A keyboard drawer hangs below the top plate of a laboratory trolley. Design the support for one of its two slides. Lengths run back from the slide's front end, heights down from the top plate.

- The slide is 300 long, 35 high and 12.7 thick. Its middle is 117.7 mm below the plate. M4 screws enter from the drawer's side at 37, 165 and 261 mm.
- The drawer's side lies against the slide, and its underside is 135 mm below the plate.
- The drawer carries 60 N, half on each slide, up to 300 mm ahead of the slide's front end.
- A cable clip is screwed with M4 to the face away from the drawer, at 274 mm and 50 mm down.
- The top plate is 1.9 mm steel and carries a desk loaded with 300 N; the support should stiffen it.
- There is no room to hold a loose nut on the side away from the drawer once the cabinet is closed.
- One design should serve left and right: 400 a year.

A channel suits both jobs: its web carries the slide, and its 150 mm depth stiffens the plate above. It is laser cut from 1.52 mm DC01 steel, with both 18 mm flanges bent toward the drawer. The upper flange gives a wide seat for welding to the plate. The lower one stiffens the free edge and passes about 14 mm under the drawer.

With 30 N at 300 mm ahead, the rear slide screw holds 30 x 337 / 224 = 45 N and the front one 75 N, which is little for M4.

The channel is 298 mm long, the sum of the first and last screw distances. The slide's holes therefore lie at -112, 16 and 112 mm from its middle. Adding a hole at -16 makes the pattern symmetrical, and the clip's hole is doubled too. The same piece, turned end for end, then fits the other side.

All six holes are 5.4 mm, for M4 clinch nuts that stay in place. It is powder coated with the cabinet.

The model, in OpenSCAD:

```openscad
// Slide hanger. A channel under the cabinet's top that carries a drawer slide and stiffens the desk; it serves on either side.

$fn = 96;
eps = 0.01;

BRACKET_T = 1.52;
PLATE_T = 1.9;
BEND_R = 1.5;
CLINCH_HOLE = 5.4;
FLOOR_Z = 182;
SKIN_WALL = 3.4;
DESK_TOP = 756;
WORKTOP_T = 3;
GLUE_LINE = 1;
TOP_Z = DESK_TOP - WORKTOP_T - SKIN_WALL - 2 * GLUE_LINE;
WALL_H = TOP_Z - PLATE_T - FLOOR_Z;
SLIDE_Z = 446;
SLIDE_FIXED_HOLES = [37, 165, 261];
HANGER_DROP = 150;
HANGER_FLANGE = 18;
CLIP_AT = [125, -50];  // cable clip on a hanger: behind its middle, below the cabinet's top

HANGER_L = SLIDE_FIXED_HOLES[0] + SLIDE_FIXED_HOLES[2];
HANGER_HOLES = [
    for (side = [-1, 1])
        for (p = [CLIP_AT, for (i = [1, 2]) [SLIDE_FIXED_HOLES[i] - HANGER_L / 2, SLIDE_Z - WALL_H]])
            [side * p[0], p[1]]
];

// The rectangle through the centres of the bends, running out past the flanges.
module bend_centres() {
    r = BEND_R + BRACKET_T;
    translate([r, r - HANGER_DROP])
        square([HANGER_FLANGE, HANGER_DROP - 2 * r]);
}

// The section of the bent sheet, (x, z).
module section() {
    intersection() {
        difference() {
            offset(r = BEND_R + BRACKET_T) bend_centres();
            offset(r = BEND_R) bend_centres();
        }
        translate([-1, -HANGER_DROP - 1])
            square([HANGER_FLANGE + 1, HANGER_DROP + 2]);
    }
}

// Round holes along x, at spots given as (y, z).
module holes(d, spots, start, end) {
    for (p = spots)
        translate([start - eps, p[0], p[1]])
            rotate([0, 90, 0])
                cylinder(d = d, h = end - start + 2 * eps);
}

module hanger() {
    difference() {
        rotate([90, 0, 0])
            linear_extrude(height = HANGER_L, center = true)
                section();
        holes(CLINCH_HOLE, HANGER_HOLES, 0, BRACKET_T);
    }
}

hanger();
```
